Between the paint seal and the air seal of a spray gun's needle there has to be a piece that holds both in place and leads any leak outside. It also lines up the two blocks that meet around it.
- Datum: the flat rear of the paint seal, 9.8 mm across. Distances run rearward.
- Front block: 10 mm pocket, from 0 to 2 mm.
- Rear block: begins at 2 mm; 10 mm pocket, from 3.5 to 10.2 mm. Ahead of the pocket is a wider recess for a flat gasket, whose 12 mm hole the piece passes through. An air O-ring lies behind the pocket's floor in a 6.6 mm bore.
- Needle: 4 mm, sliding 4 mm; it must not touch.
- Drain hole in the rear block: 2 mm, underneath, centred at 5 mm.
- Paint at 7 bar pushes the seal back with 26 N.
- A leak may carry paint thinner.
- It may be fitted at any angle.
- We need 2,000 a year.

The load is small: 26 N on the roughly 30 mm² that bears at the rear is 0.9 MPa. Acetal carries that, bears thinner and turns cleanly from rod to a close diameter.

At 9.95 mm it has 0.05 mm of play in both pockets, which is what centres the blocks. Its 10 mm length leaves 0.2 mm of end play, so the blocks close on each other and not on this piece. The bore is 4.2 mm, clear of the needle.

A groove 2 mm wide, 8.5 mm at its floor, runs round the middle and stands over the drain hole. A 1.5 mm cross drilling joins it to the bore. Because the groove goes all round, leaks reach the drain at any angle. The piece is the same from both ends, so it cannot be fitted backward.

The part in OpenSCAD (millimetres):

```openscad
// Spacer.

$fn = 96;

EDGE = 0.3;
POCKET_D = 10;
SPACER_D = 9.95;
SPACER_BORE = 4.2;
SPACER_LENGTH = 10;
SPACER_WAIST = 8.5;
SPACER_DRAIN_D = 1.5;
WEEP_D = 2;

eps = 0.01;

// The half section between the outline and its axis.
module section() {
    r = SPACER_D / 2;
    polygon([
        [0, 0],
        [r - EDGE, 0],
        [r, EDGE],
        [r, SPACER_LENGTH - EDGE],
        [r - EDGE, SPACER_LENGTH],
        [0, SPACER_LENGTH]
    ]);
}

// The half section of a groove that is cut from another diameter.
module groove_section(d, start, width, from_d) {
    translate([d / 2, start])
        square([(from_d - d) / 2, width]);
}

module spacer() {
    difference() {
        rotate_extrude() section();
        rotate_extrude()
            groove_section(SPACER_WAIST, (SPACER_LENGTH - WEEP_D) / 2, WEEP_D, POCKET_D);
        translate([0, 0, -eps])
            cylinder(d = SPACER_BORE, h = SPACER_LENGTH + 2 * eps);
        translate([0, 0, SPACER_LENGTH / 2])
            rotate([90, 0, 0])
                cylinder(d = SPACER_DRAIN_D, h = POCKET_D, center = true);
    }
}

spacer();
```
